Datum: post axis at x = 0, joint toward −x; z = 0 is the post's lower end at the widest setting.

- Job: lower half of a ball joint separator. It holds the joint's eye while an arm above presses the stud out.
- Eye: 30 to 38 mm across, edges rounded by 2 mm, lower face at z = 6.5. The stud, up to 18 mm thick, enters from −x and stands at x = −30 to −32.
- Rubber boot: leaves 4 mm under the eye beside the stud, 8 mm at the rim.
- Post: M14 x 1.5, 6g. This part is spun on it to set the opening.
- Pressure screw: 8 mm tip, crowned R25, bearing here at z = 9 to 10, x = 36 to 55.5. It leans 13° rearward to 10° forward and must not wander sideways. A 19 mm hexagon starts 12 mm above the tip.
- Loads: 24.5 kN down from the eye, 17 kN down from the screw, 42 kN up through the post.
- Room: 115 x 65 mm in plan.
- Road salt and grease; 20,000 a year.

The ends are pushed down and the middle is pulled up, so the top is in tension. I put two ribs there, about 18 mm high at the post, over a 15 mm web that gives the thread a full diameter of length.

The slot is 20 mm wide and the recess 38.5 mm. The ledge between them is 3 mm thick at the slot and slopes thicker outward, as the boot's room does.

On a flat seat, a 13° lean would move contact 25 x sin 13° = 5.6 mm, past the tip's 4 mm radius. The seat is therefore hollowed to R50 along x. It is 13 mm wide, and the ribs beside it guide the tip.

At 20,000 a year a drop forging in 42CrMo4 pays for its dies. The parting is flat at z = 6, with 9° of draft on the flanks above and 5° below. Recess, seat and slot are milled and the thread is tapped, then the piece is hardened and zinc plated. The thread is cut to 6G to leave room for the zinc. A pocket in the sole saves weight.

The model, in CadQuery:

```python
"""Jaw."""

import math

import cadquery as cq

THREAD = 14
COUNTERSINK = 15
EDGE = 1.2  # radius of the edges round the sole and its pocket
FLANK = [(-36.5, 28.7), (14, 20.3), (58.5, 11)]  # x, y: an arc, on the parting line
CREST = [(-31, 17.6), (10, 18.2), (60, 14)]  # x, z: an arc along the top of the ribs
JAW_PARTING, JAW_DRAFT, JAW_LOWER_DRAFT = 6, 9, 5
JAW_CORNER_R, SHOULDER_R, RIB_R, RIB_INNER_R = 3.5, 9, 2, 1
CHANNEL = [(-40, 19), (36, 7.5), (62, 5.8)]  # x, y: between the ribs, at the top of the web
CHANNEL_DRAFT, CHANNEL_BEND_R, CHANNEL_R, FLOOR_R = 10, 80, 2, 2.5
WEB_TOP = 15
SEAT_X = 30
SEAT_LOW, SEAT_R = 9, 50  # milled hollow along x, so that it stays square to the screw as the arm rocks
SEAT_WIDTH, SEAT_CORNER_R = 13, 3
FORGED_SEAT, FORGED_RAMP = 11.5, 5
FORK_X, FORK_WIDTH, FORK_R, FORK_BOTTOM, FORK_TOP = -42.5, 53.5, 7, 1.5, 7
FOOT_X, FOOT_TOP, FOOT_R = (-37, -34), 9.5, 4  # the prongs sweep up into the ribs
STUD_X = -30
SLOT, FORGED_SLOT, SLOT_MOUTH_R = 20, 17.5, 6  # the 20 mm fork for the ball joints of cars
MOUTH_X = FORK_X - 0.5  # where the milled rounds at the slot's mouth run out
BOWL, BOWL_FLOOR, BOWL_DRAFT, BOWL_SPREAD = 35.5, 8, 20, 6
RECESS, RECESS_X, RECESS_R, LEDGE_TOP = 38.5, -32, 2, 6.5  # milled for a steering arm's eye of up to 38 mm
RELIEF_DEPTH, RELIEF_ANGLE = 3.5, 60  # room for the joint's boot under the ledge
SOLE_POCKET, SOLE_DEPTH, SOLE_CORNER_R = [(14.5, 12.5), (35, 8.5)], 5.5, 4  # lightens the web from below
SCREW_X = 45.5
POCKET_DRAFT = 12
RIM_R = 0.8
CLEAR = 30  # a cut that reaches so far is clear of the piece


def both_sides(half):
    """The outline of a plan, from the corners of its +y half."""
    return cq.Wire.makePolygon([cq.Vector(x, -y) for x, y in half] + [cq.Vector(x, y) for x, y in half[::-1]], close=True)


def widened(half, growth):
    """The corners of the +y half of a plan, after all its sides have moved out by growth."""
    flanks = [cq.Vector(y0 - y1, x1 - x0).normalized() for (x0, y0), (x1, y1) in zip(half, half[1:])]
    normals = [cq.Vector(-1, 0), *flanks, cq.Vector(1, 0)]
    corners = []
    for (x, y), m, n in zip(half, normals, normals[1:]):
        shift = (m + n) * (growth / (1 + m.dot(n)))
        corners.append((x + shift.x, y + shift.y))
    return corners


def drafted(plan, start, end, angle):
    """A plan that is true at start, extruded up or down to end; a positive angle narrows it on the way."""
    return cq.Workplane(origin=(0, 0, start)).placeSketch(plan).extrude(end - start, taper=angle)


def u_shape(width, x=STUD_X, spread=0):
    """A U about x, open to the front; its sides spread by that angle."""
    r, a = width / 2, math.radians(spread)
    touch = (x + r * math.sin(a), r * math.cos(a))
    mouth = (touch[0] - CLEAR * math.cos(a), touch[1] + CLEAR * math.sin(a))
    return (
        cq.Workplane()
        .moveTo(*touch)
        .lineTo(*mouth)
        .lineTo(mouth[0], -mouth[1])
        .lineTo(touch[0], -touch[1])
        .threePointArc((x + r, 0), touch)
        .wire()
        .val()
    )


def u_room(width, narrow, wide, angle=0, x=STUD_X, spread=0):
    """A U that has its width at the level narrow and widens by that angle toward the level wide."""
    growth = 2 * abs(wide - narrow) * math.tan(math.radians(angle))
    return drafted(cq.Sketch().face(u_shape(width + growth, x, spread)), wide, narrow, angle)


def across(corners):
    """A profile in x and z, extruded across the whole piece."""
    return cq.Workplane("XZ", origin=(0, CLEAR, 0)).polyline(corners).close().extrude(2 * CLEAR)


def new_edges(body, tool):
    """Cuts the tool from the body and selects the edges that this makes."""
    old = cq.Compound.makeCompound(body.edges().vals() + tool.edges().vals())
    return body.cut(tool).edges().filter(
        lambda e: old.distance(cq.Vertex.makeVertex(*e.positionAt(0.5).toTuple())) > 0.01
    )


def tapped_hole(x, bottom, top):
    """The room of a threaded hole that is countersunk at both ends."""
    r, sink, past = THREAD / 2, (COUNTERSINK - THREAD) / 2, 2
    return (
        cq.Workplane("XZ")
        .polyline([(0, bottom - past), (r + sink + past, bottom - past), (r, bottom + sink), (r, top - sink), (r + sink + past, top + past), (0, top + past)])
        .close()
        .revolve(360, (0, 0, 0), (0, 1, 0))
        .translate((x, 0, 0))
    )


def jaw_channel():
    """The room between the ribs, over the web and the seat."""
    growth = (CLEAR - WEB_TOP) * math.tan(math.radians(CHANNEL_DRAFT))
    plan = (
        cq.Sketch()
        .face(both_sides(widened(CHANNEL, growth)))
        .vertices(">>X[1]")
        .fillet(CHANNEL_BEND_R - growth)
    )
    front, brow, rear = CHANNEL[0][0] - CLEAR, SEAT_X + FORGED_RAMP, CHANNEL[-1][0] + CLEAR
    floor = (
        across([(front, 0), (rear, 0), (rear, FORGED_SEAT), (brow + FORGED_RAMP, FORGED_SEAT), (brow, WEB_TOP), (front, WEB_TOP)])
        .edges(cq.selectors.BoxSelector((brow - 1, -1, 1), (brow + FORGED_RAMP + 1, 1, CLEAR)))
        .fillet(FLOOR_R)
    )
    channel = drafted(plan, CLEAR, JAW_PARTING, CHANNEL_DRAFT)
    return new_edges(channel, floor).filter(lambda e: abs(e.Center().y) > 1).fillet(CHANNEL_R)


def jaw_fork():
    """The two flat prongs."""
    plan = (
        cq.Sketch()
        .face(both_sides([(FORK_X, FORK_WIDTH / 2), (STUD_X, FORK_WIDTH / 2), (RECESS_X + RECESS / 2, SLOT / 2)]))
        .vertices("<X")
        .fillet(FORK_R)
        .reset()
        .face(u_shape(FORGED_SLOT), mode="s")
        .vertices(cq.selectors.BoxSelector((FORK_X - 1, -SLOT / 2, -1), (FORK_X + 1, SLOT / 2, 1)))
        .fillet(SLOT_MOUTH_R)
    )
    fork = (
        drafted(plan, JAW_PARTING, FOOT_TOP + 1, JAW_DRAFT)
        .union(drafted(plan, JAW_PARTING, FORK_BOTTOM, JAW_DRAFT))
        .faces("<Z")
        .edges()
        .fillet(RIB_R)
    )
    above = (
        across([(FORK_X - 1, FORK_TOP), (FOOT_X[0], FORK_TOP), (FOOT_X[1], FOOT_TOP), (0, FOOT_TOP), (0, CLEAR), (FORK_X - 1, CLEAR)])
        .edges(cq.selectors.BoxSelector((FOOT_X[0] - 0.5, -1, 0), (FOOT_X[1] + 0.5, 1, FOOT_TOP + 1)))
        .fillet(FOOT_R)
    )
    return new_edges(fork, above).fillet(RIM_R)


def jaw_forging():
    """The jaw as it leaves the trimming die."""
    channel, fork = jaw_channel(), jaw_fork()
    sole_plan = cq.Sketch().face(both_sides(SOLE_POCKET)).vertices().fillet(SOLE_CORNER_R)
    sole = drafted(sole_plan, SOLE_DEPTH, -CLEAR, -POCKET_DRAFT).faces(">Z").edges().fillet(FLOOR_R)
    right = [(x, -y) for x, y in FLANK]
    outline = (
        cq.Workplane()
        .moveTo(*right[0])
        .threePointArc(right[1], right[2])
        .lineTo(*FLANK[2])
        .threePointArc(FLANK[1], FLANK[0])
        .close()
        .val()
    )
    plan = cq.Sketch().face(outline).vertices().fillet(JAW_CORNER_R)
    bowl = (
        u_room(BOWL, BOWL_FLOOR, CLEAR, BOWL_DRAFT, RECESS_X, BOWL_SPREAD)
        .faces("<Z")
        .edges("not <X")
        .fillet(FLOOR_R)
    )
    # upper die: flanks, shoulders and crest, then channel and bowl
    jaw = drafted(plan, JAW_PARTING, CREST[1][1] + 2, JAW_DRAFT)
    foot = (FLANK[0][0] - 0.3, JAW_PARTING)
    above = (
        cq.Workplane("XZ", origin=(0, CLEAR, 0))
        .moveTo(*foot)
        .lineTo(*CREST[0])
        .threePointArc(CREST[1], CREST[2])
        .lineTo(CREST[-1][0], CLEAR)
        .lineTo(foot[0], CLEAR)
        .close()
        .extrude(2 * CLEAR)
        .edges(cq.selectors.NearestToPointSelector((CREST[0][0], 0, CREST[0][1])))
        .fillet(SHOULDER_R)
    )
    jaw = new_edges(jaw, above).fillet(RIB_R)
    for room in (channel, bowl):
        jaw = new_edges(jaw, room).fillet(RIB_INNER_R)
    # lower die: flanks, pocket, prongs and the relief round the slot
    return (
        jaw.union(drafted(plan, JAW_PARTING, 0, JAW_LOWER_DRAFT))
        .cut(sole)
        .faces("<Z")
        .edges()
        .fillet(EDGE)
        .cut(u_room(FORGED_SLOT + 0.5, 0, WEB_TOP, JAW_LOWER_DRAFT))
        .union(fork)
        .cut(u_room(SLOT, RELIEF_DEPTH, -1, RELIEF_ANGLE))
    )


forging = jaw_forging()
recess = u_room(RECESS, LEDGE_TOP, LEDGE_TOP + CLEAR, x=RECESS_X).faces("<Z").edges().fillet(RECESS_R)
seat = (
    cq.Workplane("XZ", origin=(SCREW_X, SEAT_WIDTH / 2, SEAT_LOW + SEAT_R))
    .circle(SEAT_R)
    .extrude(SEAT_WIDTH)
    .intersect(
        cq.Workplane(origin=(SEAT_X, 0, 0))
        .box(2 * (SCREW_X - SEAT_X) + SEAT_CORNER_R, SEAT_WIDTH, CLEAR, centered=(False, True, False))
    )
    .edges("not >Z")
    .fillet(SEAT_CORNER_R)
)
slot = (
    u_room(SLOT, -CLEAR, CLEAR)
    .union(cq.Workplane(origin=(MOUTH_X - CLEAR / 2, 0, 0)).box(CLEAR, FORK_WIDTH, 2 * CLEAR))
    .edges(cq.selectors.BoxSelector((MOUTH_X - 1, -SLOT, -1), (MOUTH_X + 1, SLOT, 1)))
    .fillet(SLOT_MOUTH_R)
)
jaw = forging.cut(recess).cut(seat).cut(slot).cut(tapped_hole(0, 0, WEB_TOP))

result = jaw
```
